This cover closes the right gearbox of a wheelchair drive, two a year, keeps the grease in and splashes out, and carries the outer bearings of two shafts: a 6204 on the wheel axle under up to 7 kN over bumps and a 6002 on a countershaft under 1 kN, both starting at the joint face. From the axle, rearward and up in mm, the countershaft is at (-53.6, -19.5) and ends 9 mm outside the joint; M6 bolts pass at (51.5, 0), (29.5, 42.2), (-17.6, 48.4), (-96.9, -15.7), (-80, -84.5) and (35, -84.5), M5 screws at (7.2, 51), (-69.9, 20.8), (-25, -84.5) and (51.5, -32), and 5 mm dowels at (45.9, 23.4) and (-55, -84.5). The case's outline is 57 mm round the axle, 49 mm round the countershaft and flat 90 mm below; a 0.5 mm rubber gasket seals the joint, a 28 x 38 x 7 seal runs on the axle's sleeve, and the wheel leaves 50 mm outward.

The gears mesh properly only if both bearing seats sit true to the dowels. I mill the cover from 6061 plate and cut seats and dowel holes in one set-up, from the joint side.

The plate is 6 mm thick and follows the case's outline. A common boss 14 mm high joins both bearings. It leaves 6.5 mm of wall round the 47 mm seat and 5 mm round the 32 mm one. At 7 kN the larger seat sees 7,000 / (47 x 14) = 10.6 MPa. Both seats are 0.01 mm under the bearings' outside, so the rings don't creep.

Over the axle the boss rises to 23 mm. Its 38 mm bore runs right through, so the seal can be pressed in from outside, and a 2 mm gap separates it from the bearing. The countershaft needs no opening, so its pocket stays blind under 4 mm of metal and takes no seal. A 22 mm relief keeps the turning inner ring off that floor.

The part in CadQuery (millimetres):

```python
"""Right gear cover.

The origin lies on the axle in the joint face; x runs forward, y up and z outward, so hand = -1 turns round the brief's rearward places.
"""

from math import acos, atan2, cos, degrees, hypot, radians, sin
import cadquery as cq

CLEAR = {3: 3.4, 4: 4.5, 5: 5.5, 6: 6.6, 8: 9}
BEARINGS = {  # bore, outside, width, outside of the inner ring
    "608": (8, 22, 7, 12.5), "6001": (12, 28, 8, 17.1), "6002": (15, 32, 9, 20.4),
    "6003": (17, 35, 10, 22.8), "6201": (12, 32, 10, 18.4), "6204": (20, 47, 14, 28.6), "6901": (12, 24, 6, 15.8)}
M7 = 0.01
LEAD_IN = 0.5


def polar(r, angle, centre=(0, 0)):
    return (centre[0] + r * cos(radians(angle)), centre[1] + r * sin(radians(angle)))


SPUR_M = 1.5
PINION_TEETH = 19
GEAR_TEETH = 57
COUNTER_ANGLE = 200
COUNTER = polar(SPUR_M * (PINION_TEETH + GEAR_TEETH) / 2, COUNTER_ANGLE)
CASE_WALL = 11
GEAR_ROOM = 46
WHEEL_ROOM = 38
CASE_BOTTOM = -90
CASE_FRONT, CASE_REAR = COUNTER[0] - WHEEL_ROOM - CASE_WALL, GEAR_ROOM + CASE_WALL
SCREW_ROW = CASE_BOTTOM + CASE_WALL / 2
COVER_T = 6
COUNTER_BOSS = 14
AXLE_BOSS = 23
SCREW_LINE = CASE_WALL / 2
MOUNT_HOLES = [*(polar(GEAR_ROOM + SCREW_LINE, a) for a in (0, 55, 110)), polar(WHEEL_ROOM + SCREW_LINE, 175, COUNTER), (-80, SCREW_ROW), (35, SCREW_ROW)]  # through cover and case
COVER_HOLES = [polar(GEAR_ROOM + SCREW_LINE, 82), polar(WHEEL_ROOM + SCREW_LINE, 112, COUNTER), (-25, SCREW_ROW), (GEAR_ROOM + SCREW_LINE, -32)]
DOWELS = [polar(GEAR_ROOM + SCREW_LINE, 27), (-55, SCREW_ROW)]
DOWEL_SLIP = 5.03
RACES = {"Axle bearing": "6204", "Axle tail bearing": "6003", "Pinion bearing": "6001", "Counter bearing": "6002", "Thrust bearing": "6201",
         "Worm bearing": "6901", "Stem bearing": "6001", "Caster bearing": "608"}


def belt(*circles):
    """The outline that a belt round these circles (x, y, radius) follows; they are listed anticlockwise."""
    following = (*circles[1:], circles[0])
    touch = []
    for a, b in zip(circles, following):
        touch.append(degrees(atan2(b[1] - a[1], b[0] - a[0]) - acos((a[2] - b[2]) / hypot(b[0] - a[0], b[1] - a[1]))))
    outline = cq.Workplane("XY").moveTo(*polar(circles[0][2], touch[-1], circles[0]))
    for k, (a, b) in enumerate(zip(circles, following)):
        turn = (touch[k] - touch[k - 1]) % 360
        outline = outline.threePointArc(polar(a[2], touch[k - 1] + turn / 2, a), polar(a[2], touch[k - 1] + turn, a))
        outline = outline.lineTo(*polar(b[2], touch[k], b))
    return outline.close()


def bearing_seat(outside, width, behind, depth):
    """The room for a bearing pressed in from the joint face, with its lead-in and the bore behind it."""
    seat = (outside - M7) / 2
    return (
        cq.Workplane("XZ")
        .polyline([
            (0, 0), (outside / 2 + LEAD_IN, 0), (seat, LEAD_IN + M7 / 2), (seat, width),
            (behind / 2, width), (behind / 2, depth), (0, depth),
        ])
        .close()
        .revolve(360, (0, 0), (0, 1))
    )


def handed(points, hand):
    return [(hand * p[0], *p[1:]) for p in points]


def case_outline(hand):
    corner = 3
    circles = [(0, 0, CASE_REAR), (*COUNTER, WHEEL_ROOM + CASE_WALL), (CASE_FRONT + corner, CASE_BOTTOM + corner, corner), (CASE_REAR - corner, CASE_BOTTOM + corner, corner)]
    return belt(*handed(circles, hand)[::hand])


AXLE_BOSS_D, SEAL_BOSS_D, COUNTER_BOSS_D, SEAL, COUNTER_RELIEF = 60, 56, 42, (28, 38, 7), (22, 10)


def cover_boss(hand):
    return belt((0, 0, AXLE_BOSS_D / 2), (hand * COUNTER[0], COUNTER[1], COUNTER_BOSS_D / 2))


hand = -1

cover = (
    case_outline(hand).extrude(COVER_T)
    .union(cover_boss(hand).extrude(COUNTER_BOSS))
    .union(cq.Workplane("XY").circle(SEAL_BOSS_D / 2).extrude(AXLE_BOSS))
)
for (x, y), race, behind in (((0, 0), "Axle bearing", (SEAL[1], AXLE_BOSS)), (COUNTER, "Counter bearing", COUNTER_RELIEF)):
    _, outside, width, _ = BEARINGS[RACES[race]]
    cover = cover.cut(bearing_seat(outside, width, *behind).translate((hand * x, y, 0)))
cover = cover.faces(">Z").edges(cq.selectors.RadiusNthSelector(0)).chamfer(LEAD_IN)
for places, diameter in ((COVER_HOLES, CLEAR[5]), (MOUNT_HOLES, CLEAR[6]), (DOWELS, DOWEL_SLIP)):
    cover = cover.cut(cq.Workplane("XY").pushPoints(handed(places, hand)).circle(diameter / 2).extrude(AXLE_BOSS))

result = cover
```
